A boat's glass door hangs on two pinned hinges, and this is the half that is fixed to the door. Sizes are from the pin's axis and the hinge's mid-height.

- Pin: 5 mm, 38 mm long between head and tail.
- Door side: a flat pad 4.25 mm from the axis, reaching 30 mm behind it. Two M4 countersunk screws, 18 mm behind the axis, 11 mm above and below the middle, with heads flush.
- Post half: one central knuckle, 18.4 mm long and 8.5 mm across. Its plate starts 0.25 mm beyond the axis.
- The door swings 175°.
- Worst load, on the upper hinge: 532 N at the pin, pulling straight away from the door, and up to 370 N down.
- Salt spray; bare metal in view.
- 10,000 a year.

The pull acts 18 mm from the screws, so the plate bends most across its screw holes: 532 × 18 = 9,600 N·mm. At 4 mm thick and 38 mm high, less holes and countersinks, the section modulus is 63 mm³ and the stress about 150 MPa. Stainless 316 yields near 205 MPa as cast. A 3 mm plate would pass 260 MPa.

A 4 mm plate can't be curled round a 5 mm pin within an 8.5 mm barrel, so the leaf is investment cast, with its countersinks, then drilled for the pin, tumbled and passivated.

Two knuckles, each 9.5 mm long, stand above and below the post's knuckle with 0.3 mm to spare at each side. The upper one rests on it and carries the door's weight. The bore is 5.2 mm, for 0.2 mm of play. Between the knuckles the plate is hollowed to a 4.75 mm radius, which clears the other barrel by 0.5 mm.

The model, in CadQuery:

```python
"""Door leaf."""

import cadquery as cq

DEPTH = 25
CLEAR_D = 4.5
HINGE_SUNK_D = 9
ARM_T = 2
GASKET_GAP = 2
FACE_Y = -GASKET_GAP - ARM_T
HINGE_L = 38
KNUCKLE_L = 9.5
KNUCKLE_R = 0.6
BARREL_D = 8.5
HINGE_Y = FACE_Y - 1
LEAF_T, LEAF_R, NOTCH_R = 4, 2, BARREL_D / 2 + 0.5
LEAF_W = DEPTH - HINGE_Y
LEAF_HOLE_Y, LEAF_HOLE_ZS = 18, (-11, 11)  # from the pin: behind the glass of door and side panel alike
DOOR_KNUCKLES = [(-HINGE_L / 2, KNUCKLE_L - HINGE_L / 2), (HINGE_L / 2 - KNUCKLE_L, HINGE_L / 2)]
BORE_D = 5.2
knuckles = DOOR_KNUCKLES

radius = BARREL_D / 2
part = (
    cq.Workplane("XY", origin=(-radius, radius, 0))
    .box(LEAF_T, LEAF_W - radius, HINGE_L, centered=(False, False, True))
    .edges("|X and >Y")
    .fillet(LEAF_R)
)
part = part.cut(cq.Workplane("XY").cylinder(HINGE_L, NOTCH_R))  # clears the other leaf's knuckles

for low, high in knuckles:
    knuckle = (
        cq.Workplane("XY", origin=(0, 0, low))
        .circle(radius)
        .extrude(high - low)
        .edges("%CIRCLE")
        .fillet(KNUCKLE_R)
    )
    neck = cq.Workplane("XY", origin=(-radius, 0, low)).box(LEAF_T, NOTCH_R, high - low, centered=False)
    part = part.union(knuckle).union(neck)

part = part.copyWorkplane(cq.Workplane("XY", origin=(0, 0, HINGE_L / 2))).hole(BORE_D)
part = (
    part.copyWorkplane(cq.Workplane("YZ", origin=(LEAF_T - radius, 0, 0)))
    .pushPoints([(LEAF_HOLE_Y, z) for z in LEAF_HOLE_ZS])
    .cskHole(CLEAR_D, HINGE_SUNK_D, 90, depth=LEAF_T)
)

result = part
```
